Please design the insert that stores one SK 30 tool holder upright, cutter up, across two steel rails. We need 50,000 a year.

Datum: the rails' top face, at the insert's middle. The rail edges lie at ±38.5 mm (±0.15), 2.1 mm thick. Each has notches centred at ±12.5 mm, 9 wide and 2.5 deep. Inserts sit every 50 mm. There is 65 mm clear below.

The holder's flange is 50 mm across, its underside at most 20 mm up. The 7:24 taper measures 31.75 mm at 3.2 mm below the flange and runs 47.8 mm from there; a pull stud with a 17 mm collar adds 24 mm. The taper must not stick or scratch.

Loads: 3 kg, shelf tilted 20 degrees, 30 N upward. Fitting takes 60 N by hand at most, release from above 15 N a finger. Coolant and oil must drain. Keep it under 50 g.

A 7:24 cone in plastic would wedge, so five pads, 17 mm above the rails, carry the flange. Five ribs guide the taper with 0.3 mm of play on the diameter, in a tube left open for stud and coolant.

One ABS injection moulding does everything. Unfilled, it spares the taper, and a hollow deck and skirt with walls near 2 mm keep it to about 40 g.

Sloping keys, 33.6 mm across, sit in the notches with 0.2 mm of play each way. Beads 76.5 mm across centre the insert between the rails.

The socket sits 8 mm off the insert's middle, and every second insert is turned end for end, which staggers the row. With sockets in the middle, the 50 mm flanges would have no gap at 50 mm spacing, and the play of keys and tapers could make two neighbours clash by 0.7 mm. Staggered, their axes are 52.5 mm apart, which leaves 2.5 mm between flanges, and 1.5 mm with all play taken up. Two neighbours set the same way would still clash, so their size marks must lie at opposite ends. The rail and latch nearer the socket take 60% of the load, or 18 N of the 30 N upward.

The latch arms are rooted below the rail and rise past it, so their buttons can be pressed from above. The rail bends them about 17 mm above the root: in arms 2.33 mm thick, 1.3 mm of catch gives 1.6% strain, or 36 MPa against 45. A 1.5 mm blend guards the root, and webs stop the bridge after about 3 mm.

Each latch needs a slide in the mould.

The model, in FreeCAD:

```python
"""Insert."""

import math
import FreeCAD as App
import Part
from FreeCAD import Vector

WALL, DECK_T, INSIDE_R = 2.2, 1.8, 0.6
DRAFT = 0.5  # ribs, webs and buttons
CORE_DRAFT = 1  # legs and the rooms under the deck
OUTER_DRAFT = 2  # skirt and socket tube
SLIDE_DRAFT = 3  # latch pockets, windows, and wherever a slide shuts on the core
WIDTH, LENGTH, CORNER_R, EDGE_R = 49, 103, 3, 1
SEAT_Z = 30  # the skirt's underside, which stands on the cassette's rails
LAND_Z = SEAT_Z + 15
FIELD_Z, FIELD_L, FIELD_R = LAND_Z + 1, 73, 0.9
CEILING_Z = LAND_Z - DECK_T
NOTCH_W, NOTCH_DEPTH, NOTCH_ANGLE, NOTCH_R = 21.5, 3.7, 75, 2
MARK_AT, MARK_D, MARK_DEPTH = (16.3, 43.7), 12, 0.2  # the seam round the size mark's pin, as a recess
CHEEK_X, WEB_T, WEB_H, WEB_PITCH = 17.2, 1.3, 8, 7
GAUGE_D, TAPER, FLANGE_GAP = 31.75, 7 / 24, 3.2
TAPER_PLAY = 0.3  # on the diameter, so that the flange seats first
MOUTH_D, MOUTH_R, TUBE_D = 34.8, 0.5, 35.6
RING_D, RING_BORE, RING_Z, RING_R = 48.6, 37.4, FIELD_Z + 0.4, 0.3
PADS, PAD_D, PAD_CIRCLE, PAD_Z = 5, 4.8, 43, SEAT_Z + 17
GAUGE_Z = PAD_Z - FLANGE_GAP
SOCKET_Y = -8  # off the middle, away from the size mark; every second insert is turned, to stagger the flanges
RIB_T, RIB_Z, RIB_LEAD_R, RIB_R = 2, 45.3, 1.5, 0.4  # a centring rib under each pad
RAIL_Y, RAIL_T = 38.5, 2.1
GRID, GRID_W, GRID_DEPTH = 25, 9, 2.5  # a notch lies half a step to each side of the insert's middle
PLAY_X, PLAY_Y, PLAY_Z = 0.2, 0.25, 0.2  # at each key, bead and ledge
LEG_Y, LEG_T, LEG_R = 36, 2.6, 0.7
LEG_TOP_X, LEG_FOOT_X, FOOT_R = 24.3, 21.7, 3.5
SLOT_TOP_X, SLOT_FOOT_X, SLOT_Z, SLOT_R = 2.6, 2.9, 26, 2.3
BEAD_X, BEAD_W, BEAD_Y, BEAD_Z = 20.2, 2.1, RAIL_Y - PLAY_Y, 6  # the outer stiffeners centre the insert between the rails
BRACE_X, BRACE_W, BRACE_Y, BRACE_Z = 17.6, 2.3, 32, 1.5  # inner stiffener
KEY_X, KEY_Y = (GRID + GRID_W) / 2 - PLAY_X, RAIL_Y + GRID_DEPTH - 2 * PLAY_Y  # the sloping ribs are keys in the rails' notches
KEY_W, KEY_ANGLE = 1.8, 5.5
SILL_Z, SILL_T, HEEL_T = 7.5, 2.1, 1.2
TOE_X, TOE_T, TOE_R = 8.5, 1.1, 0.4
NOSE_X, NOSE_W, NOSE_Z = 12, 2.2, 0.5
STIFFENER_R, STIFFENER_END_R = 0.7, 1.5
WINDOW_R, POCKET_Z = 1, 43
ARM_X, ARM_Y = 10, 37.4
FACE_X = 5.9  # the inner edge of the arm's raised face, level with the sill
ARM_R, ROOT_R, RUN_OUT_R = 0.9, 1.5, 10
CATCH = 1.3  # how far the ledges reach under the rail's tooth
LEDGE_X, LEDGE_Y, LEDGE_Z = 9.9, RAIL_Y + CATCH, SEAT_Z - RAIL_T - PLAY_Z  # outer end, tip, and top under the rail's edge
LEDGE_T, LEDGE_R, LEDGE_SLOPE = 1.5, 0.2, 5  # the top falls toward the tip, which rises as the arm bends
WEDGE_X, WEDGE_W, WEDGE_Z, WEDGE_R = 7.1, 1.6, 16, 0.7  # its ramp runs out at the middle of the arm
BUTTON_W, BUTTON_Z, BUTTON_R = 19.2, 41, 0.6
TAB_T, FIN_Z, FIN_T = 2.2, 36.1, 1.8
BLOCK_W, BLOCK_Z = 8.8, SEAT_Z + 2  # pressed down, the block lands on the rail
ROOT_Z = SILL_Z + 1.5  # the spring arms are free above the windows' rounded ends
SWING = 5.5  # degrees from rest to the stop

ORIGIN, X_AXIS, Z_AXIS = Vector(0, 0, 0), Vector(1, 0, 0), Vector(0, 0, 1)
SOCKET = Vector(0, SOCKET_Y, 0)


def slope(angle):
    return math.tan(math.radians(angle))


def level(z):
    """The flat plane at z."""
    return App.Placement(Vector(0, 0, z), App.Rotation())


def across(y):
    """The upright plane at y toward the near end; it looks outward."""
    return App.Placement(Vector(0, -y, 0), App.Rotation(X_AXIS, 90))


def along(x):
    """The upright plane at x, with Y and Z as its axes."""
    return App.Placement(Vector(x, 0, 0), App.Rotation(Vector(1, 1, 1), 120))


def rectangle(x, y, width, length, *radius):
    """The corners of a rectangle round a middle point."""
    a, b = width / 2, length / 2
    return [(x + i * a, y + j * b, *radius) for i, j in ((-1, -1), (1, -1), (1, 1), (-1, 1))]


def outline(corners, plane):
    """A closed wire through corners (x, y) on a plane; a third number rounds the corner."""
    points = [plane.multVec(Vector(corner[0], corner[1], 0)) for corner in corners]
    runs = []
    for i, corner in enumerate(corners):
        point = points[i]
        if len(corner) < 3:
            runs.append([point])
            continue
        radius = corner[2]
        back = (points[i - 1] - point).normalize()
        ahead = (points[(i + 1) % len(points)] - point).normalize()
        half = back.getAngle(ahead) / 2
        reach = radius / math.tan(half)
        middle = (back + ahead).normalize() * (radius / math.sin(half) - radius)
        runs.append([point + back * reach, point + middle, point + ahead * reach])
    edges = []
    for run, following in zip(runs, runs[1:] + runs[:1]):
        if len(run) > 1:
            edges.append(Part.Arc(*run).toShape())
        edges.append(Part.LineSegment(run[-1], following[0]).toShape())
    return Part.Wire(edges)


def inset(corners, distance):
    """Anticlockwise corners, with the outline moved inward."""
    moved = []
    for i, (x, y, *radius) in enumerate(corners):
        before, after = corners[i - 1], corners[(i + 1) % len(corners)]
        a = Vector(x - before[0], y - before[1], 0).normalize()
        b = Vector(after[0] - x, after[1] - y, 0).normalize()
        turn = a.x * b.y - a.y * b.x
        shift = (b - a) * (distance / turn)
        moved.append((x + shift.x, y + shift.y, *[r - math.copysign(1, turn) * distance for r in radius]))
    return moved


def tapered(corners, z, height, angle):
    """A prism that narrows away from its outline at z; a negative height points down."""
    end = inset(corners, abs(height) * slope(angle))
    return Part.makeLoft([outline(corners, level(z)), outline(end, level(z + height))], True, True)


def rim(shape, z):
    """The edges that lie level at z."""
    return [e for e in shape.Edges if abs(e.CenterOfMass.z - z) < 0.01]


def nearest(shape, x, y, z):
    """The edge that lies nearest to a point."""
    point = Part.Vertex(x, y, z)
    return min(shape.Edges, key=lambda e: e.distToShape(point)[0])


def window_x(y, z):
    """The outer wall of a window, which widens upward and toward the end."""
    return KEY_X - KEY_W + (y - KEY_Y) * slope(SLIDE_DRAFT) - (SEAT_Z - z) * slope(KEY_ANGLE)


def sill_z(y):
    """The floor of a window, which falls toward the end."""
    return SILL_Z - (y - ARM_Y) * slope(SLIDE_DRAFT)


def flank():
    """The space on the window's side of the mould's split on the near right arm, where the raised face and the ledge end."""
    space = Part.makeBox(LENGTH, LENGTH, LENGTH, Vector(-LENGTH / 2, -LENGTH / 2, 0))
    normal = Vector(1, -slope(SLIDE_DRAFT), slope(KEY_ANGLE))
    space.Placement = App.Placement(Vector(FACE_X, -ARM_Y, SILL_Z), App.Rotation(Z_AXIS, normal))
    return space


def deck():
    """The deck with its skirt, hollow underneath."""
    notch_x = NOTCH_W / 2 - NOTCH_DEPTH / slope(NOTCH_ANGLE)
    near = [
        (-WIDTH / 2, -LENGTH / 2, CORNER_R),
        (-NOTCH_W / 2, -LENGTH / 2, NOTCH_R),
        (-notch_x, NOTCH_DEPTH - LENGTH / 2, NOTCH_R),
    ]
    near += [(-x, y, r) for x, y, r in near[::-1]]
    plan = near + [(-x, -y, r) for x, y, r in near]
    land = tapered(plan, SEAT_Z, LAND_Z - SEAT_Z, OUTER_DRAFT)
    land = land.makeFillet(EDGE_R, rim(land, LAND_Z))
    field = tapered(rectangle(0, 0, WIDTH, FIELD_L, CORNER_R), SEAT_Z, FIELD_Z - SEAT_Z, OUTER_DRAFT)
    field = field.makeFillet(FIELD_R, rim(field, FIELD_Z))
    mark = Part.makeCylinder(MARK_D / 2, 2 * MARK_DEPTH, Vector(*MARK_AT, LAND_Z - MARK_DEPTH))

    # Ring land, flush with the skirt at the sides, and the pads that carry the tool's flange
    base = Vector(0, SOCKET_Y, CEILING_Z)
    ring = Part.makeCylinder(RING_D / 2, RING_Z - CEILING_Z, base)
    ring = ring.cut(Part.makeCylinder(RING_BORE / 2, RING_Z - CEILING_Z, base))
    ring = ring.makeFillet(RING_R, rim(ring, RING_Z))
    ring = ring.common(tapered(rectangle(0, 0, WIDTH, 2 * LENGTH), SEAT_Z, PAD_Z - SEAT_Z, OUTER_DRAFT))
    pad = Part.makeCylinder(PAD_D / 2, PAD_Z - FIELD_Z, Vector(PAD_CIRCLE / 2, SOCKET_Y, FIELD_Z))
    pad = pad.makeFillet(RING_R, rim(pad, PAD_Z))
    pads = [pad.rotated(SOCKET, Z_AXIS, 90 + i * 360 / PADS) for i in range(PADS)]
    part = land.multiFuse([field, ring] + pads).removeSplitter().cut(mark)

    # Cored out between the skirt, the cross walls over the legs and the pockets' cheeks
    inner_x, outer_x = CHEEK_X, WIDTH / 2 - WALL
    inner_y, outer_y = LEG_Y + LEG_T / 2, LENGTH / 2 - WALL
    rooms = [rectangle(0, 0, 2 * outer_x, 2 * LEG_Y - LEG_T, EDGE_R)]
    for i in (-1, 1):
        for j in (-1, 1):
            x, y = i * (inner_x + outer_x) / 2, j * (inner_y + outer_y) / 2
            rooms.append(rectangle(x, y, outer_x - inner_x, outer_y - inner_y, EDGE_R))
    for room in rooms:
        core = tapered(room, SEAT_Z, CEILING_Z - SEAT_Z, CORE_DRAFT)
        part = part.cut(core.makeFillet(INSIDE_R, rim(core, CEILING_Z)))
    raised = rectangle(0, 0, WIDTH - 3 * WALL, FIELD_L - 2.5 * WALL, CORNER_R)
    return part.cut(tapered(raised, CEILING_Z, FIELD_Z - LAND_Z, 45)).removeSplitter()


def centring_rib():
    """One rib along +X; its crest lies on the 7:24 cone."""
    foot, top = [((GAUGE_D + TAPER_PLAY + (z - GAUGE_Z) * TAPER) / 2, z) for z in (0, RIB_Z)]
    side = [foot, ((TUBE_D - WALL) / 2, 0), ((MOUTH_D + WALL) / 2, RIB_Z), (*top, RIB_LEAD_R)]
    rib = Part.Face(outline(side, across(RIB_T))).extrude(Vector(0, 2 * RIB_T, 0))
    rib = rib.common(tapered(rectangle(0, 0, 2 * WIDTH, RIB_T), 0, RIB_Z, DRAFT))
    crest_x = (foot[0] + top[0]) / 2
    return rib.makeFillet(RIB_R, [nearest(rib, crest_x, y, RIB_Z / 2) for y in (-RIB_T / 2, RIB_T / 2)])


def stiffener(x, width, y, top, bottom):
    """An upright rounded rib that stands out from the middle of the leg to y."""
    rib = tapered(rectangle(x, -(LEG_Y + y) / 2, width, abs(y - LEG_Y)), top, bottom - top, DRAFT)
    rib = rib.makeFillet(STIFFENER_END_R, [nearest(rib, x, -y, bottom)])
    crest = [nearest(rib, x + side * width / 2, -y, (top + bottom) / 2) for side in (-1, 1)]
    return rib.makeFillet(STIFFENER_R, crest)


def opening(reach):
    """What frees the near latch, from behind the legs out to y = reach: two windows, the gap over the bridge and the pocket."""
    sections = []
    for y in (LEG_Y - LEG_T, reach):
        lean = (y - ARM_Y) * slope(DRAFT)
        sill, side = sill_z(y), window_x(y, SEAT_Z)
        half = [
            (ARM_X - lean, BUTTON_Z - lean),
            (ARM_X - lean, sill),
            (window_x(y, sill), sill, WINDOW_R),
            (side, SEAT_Z),
            (side, POCKET_Z + lean),
        ]
        sections.append(outline(half + [(-x, *rest) for x, *rest in half[::-1]], across(y)))
    windows = Part.makeLoft(sections, True, True)
    front = [(-reach, sill_z(reach)), (-ARM_Y, SILL_Z), (-ARM_Y, BUTTON_Z + 1), (-reach, BUTTON_Z + 1)]
    front = Part.Face(outline(front, along(-ARM_X - 1))).extrude(Vector(2 * (ARM_X + 1), 0, 0))
    part = windows.fuse(front).removeSplitter()
    return part.makeFillet(ARM_R, [nearest(part, x, -ARM_Y, SEAT_Z) for x in (-ARM_X, ARM_X)])


def raised_face():
    """The spring arm's outer face, which runs out into the foot below the sill."""
    middle_y, middle_z = RUN_OUT_R - ARM_Y, SILL_Z - TOE_T / 2
    end = math.acos((middle_y + LEG_Y) / RUN_OUT_R)
    start, halfway, stop = [
        Vector(0, middle_y - RUN_OUT_R * math.cos(a), middle_z - RUN_OUT_R * math.sin(a)) for a in (0, end / 2, end)
    ]
    outer, inner = Vector(0, -ARM_Y, SEAT_Z), Vector(0, -LEG_Y, SEAT_Z)
    side = Part.Wire([
        Part.LineSegment(outer, start).toShape(),
        Part.Arc(start, halfway, stop).toShape(),
        Part.LineSegment(stop, inner).toShape(),
        Part.LineSegment(inner, outer).toShape(),
    ])
    return Part.Face(side).extrude(Vector(NOSE_X, 0, 0)).common(flank())


def leg():
    """The near right leg with its window and spring arm."""
    plate = [
        (0, SLOT_Z),
        (SLOT_TOP_X, SLOT_Z, SLOT_R),
        (SLOT_FOOT_X, 0, FOOT_R),
        (LEG_FOOT_X, 0, FOOT_R),
        (LEG_TOP_X, SEAT_Z),
        (0, SEAT_Z),
    ]
    part = Part.Face(outline(plate, across(LEG_Y - LEG_T))).extrude(Vector(0, -2 * LEG_T, 0))
    part = part.common(tapered(rectangle(0, -LEG_Y, 2 * WIDTH, LEG_T), SEAT_Z, -SEAT_Z, CORE_DRAFT))
    rims = [e for e in part.Edges if e.BoundBox.YLength < 1 and e.CenterOfMass.z < SLOT_Z + 1]
    part = part.makeFillet(LEG_R, rims)
    bead = stiffener(BEAD_X, BEAD_W, BEAD_Y + (CEILING_Z - SEAT_Z) * slope(DRAFT), CEILING_Z, BEAD_Z)
    brace = stiffener(BRACE_X, BRACE_W, BRACE_Y, FIELD_Z - DECK_T, BRACE_Z)
    part = part.multiFuse([bead, brace, raised_face()]).removeSplitter()

    # The key curls into the window's sill; the nose under it finds the notch in the rail
    front_y = KEY_Y - SEAT_Z * slope(DRAFT)
    front = App.Placement(Vector(0, -front_y, 0), App.Rotation(X_AXIS, 90 + DRAFT))
    low, high = SILL_Z - HEEL_T, SEAT_Z + 1
    key = [
        (TOE_X, SILL_Z - TOE_T, TOE_R),
        (NOSE_X, SILL_Z - SILL_T),
        (window_x(KEY_Y, low) + KEY_W, low, KEY_W),
        (window_x(KEY_Y, high) + KEY_W, high),
        (ARM_X + 1, high),
        (TOE_X, ROOT_Z),
    ]
    key = Part.Face(outline(key, front)).extrude(front.Rotation.multVec(Vector(0, 0, LEG_Y - front_y)))
    nose = stiffener(NOSE_X, NOSE_W, front_y + SILL_Z * slope(DRAFT), SILL_Z, NOSE_Z)
    part = part.multiFuse([key, nose]).removeSplitter()
    part = part.cut(opening(LENGTH / 2)).removeSplitter()

    # One blend runs round the arm's root: through the window, over the sill and round its toe
    part = part.makeFillet(TOE_R, [nearest(part, TOE_X, -RAIL_Y, SILL_Z)])
    return part.makeFillet(ROOT_R, [nearest(part, ARM_X, -LEG_Y, SILL_Z)])


def slot(width, height, z, plane):
    """A closed wire with round ends, its middle at z."""
    r = height / 2
    x = width / 2 - r
    corners = [(-x, z - r), (x, z - r), (x + r, z), (x, z + r), (-x, z + r), (-x - r, z)]
    a, b, right, c, d, left = [plane.multVec(Vector(u, v, 0)) for u, v in corners]
    return Part.Wire([
        Part.LineSegment(a, b).toShape(),
        Part.Arc(b, right, c).toShape(),
        Part.LineSegment(c, d).toShape(),
        Part.Arc(d, left, a).toShape(),
    ])


def button():
    """The near release button: a tab and a fin on a block."""
    tab_z = BUTTON_Z - TAB_T / 2
    a = BLOCK_W / 2
    block = [(-a, BLOCK_Z, EDGE_R), (a, BLOCK_Z, EDGE_R), (a, tab_z), (-a, tab_z)]
    tabs, fins, blocks = [], [], []
    for y in (ARM_Y - ARM_R, LENGTH / 2):
        lean = (y - ARM_Y) * slope(DRAFT)
        tabs.append(slot(BUTTON_W - 2 * lean, TAB_T - 2 * lean, tab_z, across(y)))
        fins.append(slot(BUTTON_W - 2 * lean, FIN_T - 2 * lean, FIN_Z, across(y)))
        blocks.append(outline(inset(block, lean), across(y)))
    tab, fin, body = [Part.makeLoft(sections, True, True) for sections in (tabs, fins, blocks)]
    part = body.multiFuse([tab, fin]).removeSplitter()
    return part.makeFillet(BUTTON_R, [e for e in part.Edges if abs(e.CenterOfMass.y + LENGTH / 2) < 0.01])


def ledge():
    """The catch that snaps under the rail; its inner end lies on the mould's split."""
    sections = []
    for y in (ARM_Y - ARM_R, LEDGE_Y):
        fall, lean = (y - RAIL_Y) * slope(LEDGE_SLOPE), (y - RAIL_Y) * slope(DRAFT)
        section = rectangle(0, LEDGE_Z - LEDGE_T / 2, 2 * (LEDGE_X - lean), LEDGE_T - 2 * fall, BUTTON_R)
        sections.append(outline(section, across(y)))
    part = Part.makeLoft(sections, True, True)
    part = part.makeFillet(LEDGE_R, [e for e in part.Edges if abs(e.CenterOfMass.y + LEDGE_Y) < 0.01])
    return part.common(flank())


def catch():
    """The ledge on its wedge, which leads the rail's edge to the ledge's tip without a step."""
    middle_z, knee = LEDGE_Z - LEDGE_T / 2, (-LEDGE_Y, LEDGE_Z - LEDGE_T)
    side = [(-LEDGE_Y, middle_z), (*knee, EDGE_R), (-LEG_Y, WEDGE_Z), (-LEG_Y, middle_z)]
    wedge = Part.Face(outline(side, along(WEDGE_X - WEDGE_W))).extrude(Vector(2 * WEDGE_W, 0, 0))
    tip = WEDGE_W / 2
    root = tip + (LEDGE_Y - LEG_Y) * slope(DRAFT)
    plan = [
        (WEDGE_X - tip, -LEDGE_Y),
        (WEDGE_X + tip, -LEDGE_Y),
        (WEDGE_X + root, -LEG_Y),
        (WEDGE_X - root, -LEG_Y),
    ]
    wedge = wedge.common(Part.Face(outline(plan, level(0))).extrude(Vector(0, 0, SEAT_Z)))
    ramp_y, ramp_z = -(LEDGE_Y + LEG_Y) / 2, (knee[1] + WEDGE_Z) / 2
    wedge = wedge.makeFillet(WEDGE_R, [nearest(wedge, x, ramp_y, ramp_z) for x in (WEDGE_X - tip, WEDGE_X + tip)])
    return wedge.fuse(ledge()).removeSplitter()


def both_ends(shapes):
    """Shapes at the near end, and the same at the far end."""
    return shapes + [s.rotated(ORIGIN, Z_AXIS, 180) for s in shapes]


part = deck()

# Socket tube, open below for the pull stud and for coolant
tube = Part.makeCone(TUBE_D / 2, TUBE_D / 2 + LAND_Z * slope(OUTER_DRAFT), LAND_Z, SOCKET)
part = part.fuse(tube).removeSplitter()
root_z = FIELD_Z - DECK_T
part = part.makeFillet(INSIDE_R, [nearest(part, 0, SOCKET_Y + TUBE_D / 2 + root_z * slope(OUTER_DRAFT), root_z)])

# Webs tie the tube to the skirt; the ends of the two long ones stop the latches
stop_y = LEG_Y - LEG_T / 2 - (BUTTON_Z - SILL_Z) * slope(SWING)
webs = [rectangle(0, SOCKET_Y, WIDTH - WALL, WEB_T)]
webs += [rectangle(x, 0, WEB_T, 2 * stop_y) for x in (-WEB_PITCH / 2, WEB_PITCH / 2)]
part = part.multiFuse([tapered(web, LAND_Z, -WEB_H, DRAFT) for web in webs]).removeSplitter()

# Bore and centring ribs
part = part.cut(Part.makeCone(MOUTH_D / 2 - FIELD_Z * slope(OUTER_DRAFT), MOUTH_D / 2, FIELD_Z, SOCKET)).removeSplitter()
part = part.makeFillet(MOUTH_R, [nearest(part, 0, SOCKET_Y + MOUTH_D / 2, FIELD_Z)])
rib = centring_rib().translated(SOCKET)
ribs = [rib.rotated(SOCKET, Z_AXIS, 90 + i * 360 / PADS) for i in range(PADS)]
part = part.multiFuse(ribs).removeSplitter()

# Legs and a latch at each end
right_leg, right_catch = leg(), catch()
part = part.cut(both_ends([opening(LENGTH / 2 + 1)])).removeSplitter()
part = part.multiFuse(both_ends([right_leg, right_leg.mirror(ORIGIN, X_AXIS)])).removeSplitter()
part = part.multiFuse(both_ends([button(), right_catch, right_catch.mirror(ORIGIN, X_AXIS)])).removeSplitter()

# The buttons' blocks are cored out from below
inner, outer = LEG_Y + LEG_T / 2, LENGTH / 2 - DECK_T
core = rectangle(0, -(inner + outer) / 2, BLOCK_W - 2 * DECK_T, outer - inner)
core = tapered(core, SEAT_Z, BUTTON_Z - TAB_T - SEAT_Z, DRAFT)
part = part.cut(both_ends([core])).removeSplitter()

result = part
Part.show(result)
```
